- Closes the back of a robot's wrist over a belt drive, against coolant and chips. It carries no load but takes knocks.
- Datum: the crossing of the wrist's tilt and roll axes; x forward, y left, z up, in mm.
- The wrist's back face is at x = -44: y from -43 to 43, z from -78 to 44, corners of radius 9. A foam seal takes 1 mm.
- Holes of 3.4 mm come through the wrist from the front at (±28, 38.5) and (±38, -47.5). Screws of 2.9 mm reach 7 mm past the seal.
- Inside, pulleys up to 32 across stand at z = 0 and z = -51 and reach back to x = -64.5. The lower one slides 1.5 up and down.
- The wrist tilts 120 degrees each way in a fork 90 wide. Behind it the fork leaves a radius of 101.5 round the tilt axis.
- 1,500 a year.

A square box 33 mm deep would have its lower rear edge 110 mm from the tilt axis and would strike the fork. The shell has that depth, to clear the pulleys, but is rounded off toward the back, so that its lower rear edge stays within 101 mm of the axis. The sides close in as well, from 86 to 74 mm, so every face has draft.

At 1,500 a year this curved shell suits injection moulding. PC-ABS takes knocks, and the wall is nearly even: 2.5 mm, thinning to a little over 2 mm at the sides.

Four posts, 6.2 mm at their tips, stand over the wrist's holes. The screws come from the front and cut their own thread in 2.4 mm holes, so the outside has no screw heads. The upper holes are only 10 mm deep, because the roof slopes down over them. The lower ones run 27 mm deep, which keeps those posts from being solid lumps that sink.

The gate is at the lower rim.

CAD program (build123d, mm):

```python
"""Wrist cover. Drawn with its rim at x = -44, on the wrist's back face; in place it sits 1 mm further back, on the foam seal."""

from functools import cache
from math import cos, radians, sin, tan
from build123d import *

DRAFT = 1  # degrees; the mould maker's small fillets at the posts' feet aren't drawn
SLOPE = tan(radians(DRAFT))
WRIST_HALF = 43
WRIST_TOP = 44
WRIST_BOTTOM = -78
WRIST_SEAM = -44
WRIST_BACK = -77


def front(x, y=0, z=0):
    """A face that looks forward; a sketch on it has the wrist's y and z."""
    return Plane((x, y, z), (0, 1, 0), (1, 0, 0))


def rear(x, y=0, z=0):
    """A face that looks backward; a sketch on it has the wrist's z and y."""
    return Plane((x, y, z), (0, 0, 1), (-1, 0, 0))


def swapped(points):
    return [(b, a) for a, b in points]


def outline(*corners):
    """A flat face through corners (u, v) or (u, v, radius)."""
    points = [c[:2] for c in corners]
    if sum(a[0] * b[1] - a[1] * b[0] for a, b in zip(points, points[1:] + points[:1])) < 0:
        points.reverse()
    with BuildSketch() as sketch:
        Polygon(*points, align=None)
        for u, v, *radius in corners:
            if radius and radius[0] > 0:
                fillet(sketch.vertices().sort_by_distance((u, v, 0))[0], radius[0])
    return sketch.face()


def oblong(u0, u1, v0, v1, r=0):
    return outline((u0, v0, r), (u1, v0, r), (u1, v1, r), (u0, v1, r))


def slab(face, plane, height, edge=0, draft=DRAFT):
    """The face drawn up from the plane with draft, its far edge rounded."""
    placed = plane * face
    with BuildPart() as body:
        extrude(placed if height > 0 else -placed, abs(height), taper=draft)
        if edge:
            fillet(body.faces().sort_by(Axis(plane.origin, plane.z_dir * height))[-1].edges(), edge)
    return body.part


@cache
def wrist_cover_body(inset=0):
    rows = [(WRIST_SEAM, 0, 0, 0, 9), (WRIST_SEAM - 10, 0.3, 1.5, 1, 9), (WRIST_SEAM - 20, 0.8, 8, 4, 9), (WRIST_SEAM - 28, 2.5, 17, 9, 9), (WRIST_BACK, 6, 26, 16, 9)]
    with BuildPart() as body:
        for k, (x, side, high, low, r) in enumerate(rows):
            lean = radians(16 * k)
            thin = inset * cos(lean)
            with BuildSketch(front(x + inset * (sin(lean) if k < len(rows) - 1 else 1))):
                add(oblong(side + thin - WRIST_HALF, WRIST_HALF - side - thin, WRIST_BOTTOM + low + thin, WRIST_TOP - high - thin, r - thin))
        loft()
    return body.part


PITCH = {3: 0.5, 4: 0.7, 5: 0.8, 6: 1, 8: 1.25, 10: 1.5, 12: 1.75, 16: 1}
RUN_OUT = 2
LEAD_IN = 0.5
TAPER_ANGLE = 20
TAPER_ROUND = 0.5
UP = (Align.CENTER, Align.CENTER, Align.MIN)


def taper_side(cut):
    r, mouth = cut.d / 2, cut.d / 2 + cut.depth * tan(radians(TAPER_ANGLE))
    return [(mouth + 1, 1), (mouth + 1, 0), (mouth, 0, TAPER_ROUND), (r, -cut.depth, TAPER_ROUND), (r, -cut.depth - 1), (0, -cut.depth - 1)]


def cutter(cut):
    """What one machined hole takes away; this cover has none."""
    r = cut.d / 2
    side = [(r, cut.above), (r, -cut.depth), (0, -cut.depth)]
    if cut.kind == "seat":
        side[:1] = [(r + LEAD_IN, 0), (r, -LEAD_IN)]
    elif cut.kind == "countersink":
        side[:1] = [(2 * r, 0), (r, -r)]
    elif cut.kind == "taper":
        side = taper_side(cut)
    elif cut.kind in ("tap", "ream") and not cut.through:
        core, low = (r - PITCH[cut.d] / 2, cut.depth + RUN_OUT * PITCH[cut.d]) if cut.kind == "tap" else (r - 0.1, cut.depth + 1)
        side[2:] = [(core, -cut.depth), (core, -low), (0, -low - core * tan(radians(20)))]
    with BuildPart() as tool:
        with BuildSketch(Plane.XZ):
            add(outline((0, cut.above), *side))
        revolve(axis=Axis.Z)
    return tool.part


def edge_cutter(cut):
    """What a chamfer mill takes off an edge; this cover has no milled edges."""
    past = min(0.2, cut.d)
    foot, height = cut.face.offset(-cut.depth - past), cut.depth + past
    if cut.through:
        return slab(Face(cut.points.offset_2d(-past)), foot, height, draft=-45)
    with BuildPart() as ring:
        add(slab(Face(cut.points.offset_2d(past / 2)), foot, height, draft=0))
        add(slab(Face(cut.points.offset_2d(past)), foot, height, draft=45), mode=Mode.SUBTRACT)
    return ring.part


def groove_path(points):
    return Edge.make_line(*points) if len(points) == 2 else Edge.make_three_point_arc(*points)


def machine(cuts):
    """Cuts the features into the part that is being built."""
    for cut in cuts:
        if cut.kind in ("face", "pocket"):
            region = oblong(*cut.points) if cut.kind == "face" else outline(*cut.points)
            extrude(cut.face.offset(-cut.depth) * region, cut.depth + cut.above, mode=Mode.SUBTRACT)
        elif cut.kind == "groove":
            with BuildSketch(cut.face.offset(-cut.depth), mode=Mode.PRIVATE) as track:
                SlotArc(groove_path(cut.points), cut.d)
            extrude(track.sketch, cut.depth + cut.above, dir=cut.face.z_dir, mode=Mode.SUBTRACT)
        elif cut.kind == "break":
            add(edge_cutter(cut), mode=Mode.SUBTRACT)
        else:
            tool = cutter(cut)
            with Locations(*[cut.face.location * Pos(*p) for p in cut.points]):
                add(tool, mode=Mode.SUBTRACT)


def boss(face, points, d, height, draft=DRAFT, mode=Mode.ADD):
    """Drafted bosses, d across at their tips."""
    with Locations(*[face.location * Pos(*p) for p in points]):
        Cone(d / 2 + height * tan(radians(draft)), d / 2, height, align=UP, mode=mode)


FORE_COVER_WALL = 2.5
WRIST_COVER_SCREWS = [(side * y, z) for y, z in ((28, 38.5), (38, -47.5)) for side in (-1, 1)]


@cache
def wrist_cover_room():
    with BuildPart() as room:
        add(wrist_cover_body(FORE_COVER_WALL))
        boss(front(WRIST_BACK), WRIST_COVER_SCREWS, 6.2, WRIST_SEAM - WRIST_BACK + 1, mode=Mode.SUBTRACT)
        for pair, depth in ((WRIST_COVER_SCREWS[:2], 10), (WRIST_COVER_SCREWS[2:], 27)):
            boss(rear(WRIST_SEAM), swapped(pair), 2.4 - depth * SLOPE, depth, DRAFT / 2)
    return room.part


pattern = wrist_cover_body()
core = wrist_cover_room()
cuts = []

with BuildPart() as part:
    add(pattern)
    add(core, mode=Mode.SUBTRACT)
    machine(cuts)

result = part.part
```
